A machine's welded frame has posts of 60 x 60 mm steel tube with 3 mm walls. M8 bolts pass right through them to hold a heavy side plate, and this part keeps each bolt from crushing its post.

- The bolt is 100 mm long and tightened to about 16 kN. Its head is on the post's outer side.
- Beyond the post's inner face come 20 mm of packing, then a 15 mm plate with the M8 thread. 5 mm of the packing is shims, which are made thinner or thicker to take up the scatter of the welded frame. The bolt must not come through that plate, because a cylinder lies against it.
- Packing lies flat on the post's inner face, so nothing may stand out there.
- The bolt's true position is only known after the frame is welded.
- It stays in the frame for good, indoors, and is painted with it.
- 160 are needed a year.

The bolt's 16 kN has to pass the hollow post without loading its thin walls. A solid steel sleeve through both walls does that, turned from S235 bar so that it welds to the frame.

The body is 18 mm across and 60 mm long, flush with the inner face. A 2 mm chamfer at that end holds the weld bead, which is dressed flat for the packing. This is also the weakest section: 14 mm outside and 9 mm inside leave 90 mm², so 16,000 / 90 = 178 MPa, below the steel's 235 MPa.

On the outside a 26 mm flange gives a second weld and a seat for the bolt's head. Post, packing and plate add up to 95 mm, so a 100 mm bolt would come through by 5 mm. The flange is 6 mm thick, which leaves 14 mm of thread in the 15 mm plate. That holds with the full 5 mm of shims, and the bolt then ends only 1 mm short of coming through. Where the frame needs over 1 mm less of shims, the bolt must be shortened by as much as they are thinner. The 9 mm hole is drilled after welding, in its true place.

The model, in build123d:

```python
"""Post sleeve. It keeps a side bolt from crushing the post: welded round its flange, and in its chamfer, where the bead is dressed flush."""

from build123d import *

CLEAR = {3: 3.4, 4: 4.5, 5: 5.5, 6: 6.6, 8: 9, 10: 11}  # ISO 273 clearance holes
TUBE = 60
SLEEVE_D = 18
SLEEVE_FLANGE = (26, 6)
SLEEVE_CHAMFER = 2


def holes(places, d, depth, mode=Mode.SUBTRACT):
    with Locations(*places):
        Cylinder(d / 2, depth, align=(Align.CENTER, Align.CENTER, Align.MAX), mode=mode)


def rod(d, z0, z1, x=0, y=0, mode=Mode.ADD):
    holes([Pos(x, y, max(z0, z1))], d, abs(z1 - z0), mode)


def outline(corners, plane=Plane.XY, radius=0):
    """A closed polygon; a corner (u, v, r) has a radius of its own."""
    with BuildSketch(plane) as sketch:
        area = sum(a[0] * b[1] - a[1] * b[0] for a, b in zip(corners, [*corners[1:], corners[0]]))
        Polygon(*[c[:2] for c in (corners if area > 0 else corners[::-1])], align=None)
        for u, v, *own in corners:
            if r := own[0] if own else radius:
                fillet(sketch.vertices().sort_by_distance((u, v, 0))[0], r)
    return sketch.sketch


def turned(profile, mode=Mode.ADD):
    """Revolves (diameter, z) corners about Z; a corner (diameter, z, r) is rounded."""
    revolve(outline([(d / 2, *rest) for d, *rest in profile], Plane.XZ), Axis.Z, mode=mode)


SLEEVE_PROFILE = [(0, -TUBE), (SLEEVE_D - 2 * SLEEVE_CHAMFER, -TUBE), (SLEEVE_D, SLEEVE_CHAMFER - TUBE), (SLEEVE_D, 0), (SLEEVE_FLANGE[0], 0), SLEEVE_FLANGE, (0, SLEEVE_FLANGE[1])]

with BuildPart() as sleeve:
    turned(SLEEVE_PROFILE)
    rod(CLEAR[8], -TUBE, SLEEVE_FLANGE[1], mode=Mode.SUBTRACT)

result = sleeve.part
```
